- Leads the motor current from a brush's pigtail, through a plastic wall, to a plug-on receptacle.
- Datum: the inner face of that wall; outward is positive.
- Slot in the wall: 2.72 x 0.9 mm, 4 mm long.
- Inside: the copper pigtail, 0.8 mm thick, arrives 4.8 mm from the wall and is soldered. There is room for 8 mm of length before the turning rotor, and a side wall stands 2 mm from the slot's centre.
- Outside: a receptacle for a 2.8 x 0.8 mm blade grips from 6 to 12 mm.
- The part must stay put when the receptacle is pushed on or pulled off.
- 3.3 A continuous, 5 A peak, at about 100 °C.
- 2,000 a year, two for each motor.

The receptacle fixes the strip at 0.8 mm and the blade at 2.8 mm wide. A flat part can do the rest, and at 2,000 a year laser-cut brass needs no press tool. Tin plating helps the solder and the contact.

Inside the wall the strip widens to 3.8 mm, which gives a 0.5 mm shoulder on each side. The shoulders stop the terminal when the receptacle is pulled. Against pushing, a lug 1.6 mm wide is staked up 0.4 mm just behind the wall, after the terminal has gone in from the inside. It ends 1.2 mm before the receptacle begins.

The blade is 0.08 mm wider than its slot, so it sits without rattle. At the inner end a fork, 1 mm wide and 2.4 mm deep, holds the pigtail while it is soldered.

Staking leaves the smallest section, 2.8 x 0.8 less 1.6 x 0.4, or 1.6 mm²; 5 A gives 3.1 A/mm² there.

The part in CadQuery (millimetres):

```python
"""Terminal, drawn flat. y runs outward from the fork's open end, so the brief's datum, the wall's inner face, lies at y = 6.8.

CAP_DEPTH and PIGTAIL_Z are measured from the open front of the plastic cap that the wall belongs to.
"""

import cadquery as cq

LEAD_IN = 0.5  # chamfers at the fork's mouth and the blade's tip
CAP_DEPTH = 10
CAP_WALL = 2
PIGTAIL_D = 0.8
PIGTAIL_Z = 5.2
TERMINAL_W = 3.8
TERMINAL_T = 0.8
TERMINAL_L = 6.8
TAB_W, TAB_L = 2.8, 12  # DIN 46244 blade 2.8 x 0.8
FORK_W = 1  # the brush's pigtail is soldered into it
LUG_W, LUG_L, LUG_H = 1.6, 0.8, 0.4  # staked up behind the pad, so that the terminal can't be pushed in
TERMINAL_PAD_H = 2  # a pad outside the wall, which makes the slot 4 long
TERMINAL_Z = CAP_DEPTH - TERMINAL_L
FORK_L = PIGTAIL_Z + PIGTAIL_D / 2 - TERMINAL_Z


def terminal_corners():
    """One side of the terminal, from the root of its fork to the tip of its blade."""
    return [(FORK_W / 2, FORK_L), (FORK_W / 2, LEAD_IN), (FORK_W / 2 + LEAD_IN, 0), (TERMINAL_W / 2, 0), (TERMINAL_W / 2, TERMINAL_L),
            (TAB_W / 2, TERMINAL_L), (TAB_W / 2, TERMINAL_L + TAB_L - LEAD_IN), (TAB_W / 2 - LEAD_IN, TERMINAL_L + TAB_L)]


staked = True

side = terminal_corners()
terminal = (
    cq.Workplane("XY")
    .polyline(side + [(-x, y) for x, y in reversed(side)])
    .close()
    .extrude(TERMINAL_T)
)
if staked:
    lug_y = TERMINAL_L + CAP_WALL + TERMINAL_PAD_H + LUG_L
    lug = cq.Workplane("XY").box(LUG_W, LUG_L, LUG_H, centered=(True, False, False))
    terminal = terminal.cut(lug.translate((0, lug_y, 0))).union(lug.translate((0, lug_y - LUG_L, -LUG_H)))

result = terminal
```
